On top of a pump motor is an open aluminium well with the 230 V terminals and a capacitor. This part closes it. Heights are from the top of the compressed gasket.

- Well: 108 × 90 mm outside, with a 3.5 mm rim. Four M4 holes in its corners, 99 × 81 mm apart.
- Gasket: rubber, 1.5 mm thick, to be squeezed to 1.25 mm.
- Capacitor: 45 mm across and 71 mm long, lying along the well, 15 mm off its middle. Its top is at 36.5 mm. Two 3 mm sponge sleeves surround it, and the cover must press them to 2 mm to hold it down. Its case may reach 81 °C.
- A rating plate, 55 × 39 × 0.5 mm, is glued on top.
- Splash-proof to IP44; opened only with a tool.
- 10,000 a year.

Live terminals and a warm capacitor lie under this cover, so it is moulded in flame-retardant PC-ABS, which also insulates.

Its inner height holds the capacitor. The roof's underside is at 38.5 mm, 2 mm above the can, so it squeezes the 3 mm sleeves by the 1 mm required. No clamp is needed.

The screws stand outside the sealed room. The walls curve inward round each corner, so water that gets past a screw head does not reach the terminals.

Between the screws the gasket must stay pressed over spans of up to 99 mm. The side walls stand almost directly above the well's rim and stiffen the 4 mm flange there. The flange is 110 × 93 mm and overhangs the well slightly.

Walls and most of the roof are 2.5 mm thick, with 1° of draft. A recess 0.5 mm deep on top takes the rating plate flush, so its edges are less easily caught and peeled.

CAD program (FreeCAD, mm):

```python
"""Terminal cover."""

import math

import FreeCAD as App
import Part
from FreeCAD import Vector

WELL_W = 90
WELL_L = 108
LID_SCREWS = (81, 99)
LID_H = 41
LID_WALL = 2.5
LID_FLANGE = 4
LABEL = (55, 39)
LABEL_T = 0.5
CORNERS = [(i * LID_SCREWS[1] / 2, j * LID_SCREWS[0] / 2) for i in (-1, 1) for j in (-1, 1)]


def outline(corner, z):
    """Closed wire from the arc points of its +x +y corner, repeated at all four."""
    corners = []
    for i, j in ((1, 1), (-1, 1), (-1, -1), (1, -1)):
        points = [Vector(i * p.x, j * p.y, z) for p in corner]
        corners.append(points if i == j else points[::-1])
    edges = []
    for n, points in enumerate(corners):
        for k in range(0, len(points) - 1, 2):
            edges.append(Part.Arc(points[k], points[k + 1], points[k + 2]).toShape())
        edges.append(Part.LineSegment(points[-1], corners[(n + 1) % 4][0]).toShape())
    return Part.Wire(edges)


def rounded_rectangle(length, width, radius, z, draft=0):
    centre = Vector(length / 2 - radius, width / 2 - radius, 0)
    r = radius - draft
    d = r * math.sqrt(0.5)
    return outline([centre + Vector(r, 0, 0), centre + Vector(d, d, 0), centre + Vector(0, r, 0)], z)


def lid_plan(inset, z, draft=0):
    """Rectangle with round clearances for the screws, its corners rounded by 2."""
    x = (WELL_L - 3) / 2 - inset - 2
    y = (WELL_W - 2) / 2 - inset - 2
    screw = Vector(LID_SCREWS[1] / 2, LID_SCREWS[0] / 2, 0)
    reach = 5.5 + inset + 2
    # centres of the roundings beside the clearance
    a = Vector(x, screw.y - math.sqrt(reach**2 - (x - screw.x) ** 2), 0)
    b = Vector(screw.x - math.sqrt(reach**2 - (y - screw.y) ** 2), y, 0)
    to_a = (a - screw).normalize()
    to_b = (b - screw).normalize()
    r = 2 - draft
    clearance = 5.5 + inset + draft
    return outline(
        [
            a + Vector(r, 0, 0),
            a + (Vector(1, 0, 0) - to_a).normalize() * r,
            screw + to_a * clearance,
            screw + (to_a + to_b).normalize() * clearance,
            screw + to_b * clearance,
            b + (Vector(0, 1, 0) - to_b).normalize() * r,
            b + Vector(0, r, 0),
        ],
        z,
    )


def lid_form(inset):
    height = LID_H - inset
    draft = height * math.tan(math.radians(1))
    return Part.makeLoft([lid_plan(inset, 0), lid_plan(inset, height, draft)], True, True)


lid = lid_form(0)
lid = lid.makeFillet(1.2, [e for e in lid.Edges if e.CenterOfMass.z > LID_H - 0.01])

flange_draft = LID_FLANGE * math.tan(math.radians(2))
flange = Part.makeLoft(
    [
        rounded_rectangle(WELL_L + 2, WELL_W + 3, 5, 0),
        rounded_rectangle(WELL_L + 2, WELL_W + 3, 5, LID_FLANGE, flange_draft),
    ],
    True,
    True,
)
lid = lid.fuse(flange).removeSplitter()
lid = lid.cut(lid_form(LID_WALL))

# field of the rating plate
label = Part.Face(rounded_rectangle(LABEL[0] + 10, LABEL[1] + 10, 3, LID_H))
lid = lid.cut(label.extrude(Vector(0, 0, -LABEL_T)))

for x, y in CORNERS:
    lid = lid.cut(Part.makeCylinder(2.25, LID_FLANGE + 2, Vector(x, y, -1)))

result = lid
Part.show(result)
```
